Each drive wheel of an indoor cart slides up and down on two upright 12 mm rods. This part holds the rods' lower ends under the floor pan and shields them from knocks.

Datum: the pan's underside, midway between the rods; x forward, y towards the wheel, z up.

- Rods at x = ±30, ending at z = -67, each with an M6 thread in its end.
- Their upper ends are already guided, so this part must follow them and not force them.
- M6 threads in the pan at x = ±88, y = 5 and -33.
- A sliding block, 116 mm long, comes down to z = -52; its rubber stop lands between the rods at z = -67.
- The wheel's brake begins at y = 16. The motor's cable leaves inward at y = -16, z = -17.5, and drops 15 mm with the wheel.
- The ground is at z = -100 under the empty cart and at z = -95 under the fully laden one; keep 20 mm clear.
- Loads, for both rod ends together: 170 N along x, 250 N along y.
- 600 a year.

The rods need a floor 67 mm below the pan, with a way past it for the block. A hat bent from one 3 mm S235 blank gives that: a floor, two legs and two flanges. It is laser-cut, bent, tumbled and powder coated.

The legs stand 140 mm apart inside, which leaves 12 mm at each end of the block. The hat is 56 mm wide and ends at y = 14, 2 mm short of the brake. Sharing 170 N, each leg sees about 85 × 67 / 2 / 84 = 34 MPa.

An inner wall, 30 mm high, is bent up from the floor to stiffen it. It ends at z = -40, under the cable even at full drop.

The flange holes are 8 mm for M6 screws, so the cradle settles where the rods want it before it is tightened. The rod holes are 6.6 mm. The floor's underside lies 30 mm above the ground, and the screw heads about 27 mm. Under full load the cart sinks 5 mm, which leaves 25 mm and about 22 mm.

CAD program (CadQuery, mm):

```python
"""Wheel cradle. It is bolted under the pan, takes the rods' lower ends and guards them.
The origin is the floor's underside at the middle of the hat's width: y = -14, z = -70 from the brief's datum."""

import cadquery as cq

CLEAR = {3: 3.4, 4: 4.5, 6: 6.6, 8: 8.4}
PAN_Z = 100
WALL_T = 3
RELIEF = 3
SLIDE_Y, ROD_PITCH = 136, 60
CRADLE_L, CRADLE_W, CRADLE_Y, CRADLE_Z = 146, 56, 122, 30
CRADLE_BACK = (126, 30)  # its inner wall, which stiffens the floor and ends under the motor's cable
CRADLE_FLANGE, CRADLE_SCREWS, CRADLE_HOLE = 24, (176, 38), 8  # wide holes: it follows the rods, and is tightened last


def bent(plane, points, width, t):
    """A bent sheet, centred on the plane: the metal lies left of the line, and the inside radius is one thickness."""
    line = [cq.Vector(*p) for p in points]
    ways = [(b - a).normalized() for a, b in zip(line, line[1:])]
    left = [cq.Vector(-w.y, w.x) for w in ways]
    other = [p + (m + n) * (t / (1 + m.dot(n))) for p, m, n in zip(line, left[:1] + left, left + left[-1:])]
    outline = [(p.x, p.y) for p in line + other[::-1]]
    sheet = cq.Workplane(plane).workplane(offset=-width / 2).polyline(outline).close().extrude(width)
    for k in range(1, len(line) - 1):
        radii = (2 * t, t) if ways[k - 1].cross(ways[k]).z > 0 else (t, 2 * t)
        for corner, radius in zip((line[k], other[k]), radii):
            middle = cq.Plane.named(plane).toWorldCoords((corner.x, corner.y)).toTuple()
            sheet = sheet.edges(cq.selectors.NearestToPointSelector(middle)).fillet(radius)
    return sheet


x, h = CRADLE_L / 2, PAN_Z - WALL_T - CRADLE_Z
hat = [(-x - CRADLE_FLANGE, h), (-x, h), (-x, 0), (x, 0), (x, h), (x + CRADLE_FLANGE, h)]
back = -CRADLE_W / 2 - 4 * WALL_T
cradle = bent("XZ", hat, CRADLE_W, WALL_T).union(
    bent("YZ", [(back, CRADLE_BACK[1]), (back, 0), (0, 0)], CRADLE_BACK[0], WALL_T)
)
for root in (-CRADLE_BACK[0] / 2, CRADLE_BACK[0] / 2):
    corner = cq.selectors.NearestToPointSelector((root, -CRADLE_W / 2, WALL_T / 2))
    cradle = cradle.edges("|Z").edges(corner).fillet(RELIEF)

cradle = (
    cradle.copyWorkplane(cq.Workplane("XY", origin=(0, 0, PAN_Z)))
    .rarray(*CRADLE_SCREWS, 2, 2)
    .hole(CRADLE_HOLE)
    .copyWorkplane(cq.Workplane("XY", origin=(0, SLIDE_Y - CRADLE_Y, PAN_Z)))
    .rarray(ROD_PITCH, 1, 2, 1)
    .hole(CLEAR[6])
)

result = cradle
```
